Five motor drivers, two circuit boards and a terminal strip, together about 1 kg, need a floor under two cross beams at the rear of a gantry machine. The beams are 40 mm wide, 200 mm apart between centres, and have slots for M5 nuts in their undersides. The bridge passes 9 mm below those undersides, and screw ends may take part of that. There are 700 mm between the side beams. From the front beam's centre line and the middle of the machine: three cable bundles come up 156 mm back, at 230 left, 35 left and 230 right; two posts, 20 mm across, hang from the rear beam 280 mm to either side; and an M8 switch looks down at the bridge 80 mm back, 28 left. The devices are held by M3 screws: each driver, 55 x 86 mm, by two, 78 mm apart from front to back; each board, 150 x 96 mm, by six, in two rows 86 mm apart with a pitch of 70 mm; and the strip, 230 mm long, by two, 220 mm apart. The yearly need is 40.

With so little height a folded edge below would meet the bridge, so the tray is a flat sheet, 690 x 224 mm, screwed up against both beams by four M5 screws. It hangs from these screws, so its longest span is the 600 mm between the front two. Under its own 2.4 kg and the 1 kg of devices, 2 mm of steel sags about 0.6 mm there, as its ends beyond the screws bear up against the beam, so it needs no rim. It leaves 7 mm to the bridge at the screws and about 6 mm in the middle.

Steel also holds press-in nuts and standoffs well. Twenty-four holes of 4.2 mm take them: twelve for the boards, ten for the drivers and two for the terminal strip. All devices can then be fixed from above, once the tray is in place. The sheet is galvanised, laser cut and not coated afterwards; the seats of the inserts are reamed.

Three 24 mm holes with room for edge bushes pass the cables, two of 22 mm clear the posts, and one of 8.5 mm holds the switch between two nuts.

The part in build123d (millimetres):

```python
"""Electronics tray. x runs from the middle of the machine and y from its front, so the front beam's centre line is at y = 700; z = 0 is the underside."""

from build123d import *

UP = (0, 0, 1)
DOWN = (0, 0, -1)
RIGHT = (1, 0, 0)
BACK = (0, 1, 0)
SIDES = (-1, 1)
CUT = Mode.SUBTRACT
CLEAR = {3: 3.4, 4: 4.5, 5: 5.5, 6: 6.6, 8: 9}
GRID = 40
WIDTH, DEPTH, HOOD_DEPTH = 860, 920, 720
SIDE_X = WIDTH / 2
RAIL_X = SIDE_X - GRID / 2
MID_Y = HOOD_DEPTH - GRID / 2
REAR_Y = DEPTH - GRID / 2
PLATE_T = 2
Y_TRAVEL = 420
BRIDGE_FIRST_Y = 320
BRIDGE_W = 80
Y_SWITCH_AT = (-28, BRIDGE_FIRST_Y + Y_TRAVEL + BRIDGE_W / 2)  # in the electronics tray, over the bridge
PILLAR_HOLE = 22
PILLAR_SPOTS = [(s * x, y) for s in SIDES for x, y in ((RAIL_X, 850), (280, REAR_Y))]
CONDUIT_X, RISER_Y, RISER_D = -35, 856, 24
RISERS = [(-230, RISER_Y), (CONDUIT_X, RISER_Y), (230, RISER_Y)]
TRAY_X, TRAY_Y = 345, (690, 914)
TRAY_SPOTS = [(s * x, y) for s in SIDES for x, y in ((300, MID_Y), (200, REAR_Y))]
DRIVER_HOLES = 78
DRIVER_PITCH = 60
BAY_Y = 772
DRIVER_X = [DRIVER_PITCH * k - 310 for k in range(5)]
BOARD_HOLES = (140, 86)
BOARD_X = (60, 225)
BOARD_SPOTS = [(s * BOARD_HOLES[0] / 2, t * BOARD_HOLES[1] / 2) for s in (-1, 0, 1) for t in SIDES]
TERMINALS_X = 97.5
TERMINALS_HOLES = 220
CLINCH_D = 4.2
CLINCH_SPOTS = [(x, BAY_Y + s * DRIVER_HOLES / 2) for x in DRIVER_X for s in SIDES] + [(TERMINALS_X + s * TERMINALS_HOLES / 2, RISER_Y) for s in SIDES]


def place(x=0, y=0, z=0, up=UP, along=None):
    """A location whose z axis points along up."""
    return Plane((x, y, z), x_dir=along or (BACK if up[0] else RIGHT), z_dir=up).location


def drill(d, depth, spots=((0, 0, 0),), out=UP, mouth=0):
    """Holes into the face that looks toward out; mouth is the diameter of a 90 degree countersink."""
    with Locations(*[place(*spot, up=out) for spot in spots]):
        Cylinder(d / 2, depth, align=(Align.CENTER, Align.CENTER, Align.MAX), mode=CUT)
        if mouth:
            Cone(d / 2, mouth / 2, (mouth - d) / 2, align=(Align.CENTER, Align.CENTER, Align.MAX), mode=CUT)


def at_z(spots, z):
    return [(x, y, z) for x, y in spots]


def slab(x0, x1, y0, y1, z0, z1, r, mode=Mode.ADD):
    """A plate with rounded corners."""
    with BuildSketch(Plane.XY.offset(z0)) as outline:
        with Locations(((x0 + x1) / 2, (y0 + y1) / 2)):
            RectangleRounded(x1 - x0, y1 - y0, r)
    extrude(outline.sketch, z1 - z0, mode=mode)


with BuildPart() as tray:
    slab(-TRAY_X, TRAY_X, *TRAY_Y, 0, PLATE_T, 3)
    drill(CLEAR[5], PLATE_T, at_z(TRAY_SPOTS, 0), DOWN)
    drill(RISER_D, PLATE_T, at_z(RISERS, 0), DOWN)
    drill(PILLAR_HOLE, PLATE_T, [(x, y, 0) for x, y in PILLAR_SPOTS if y == REAR_Y], DOWN)
    drill(CLINCH_D, PLATE_T, [(bx + x, BAY_Y + y, 0) for bx in BOARD_X for x, y in BOARD_SPOTS] + at_z(CLINCH_SPOTS, 0), DOWN)
    drill(8.5, PLATE_T, at_z([Y_SWITCH_AT], 0), DOWN)

result = tray.part
```
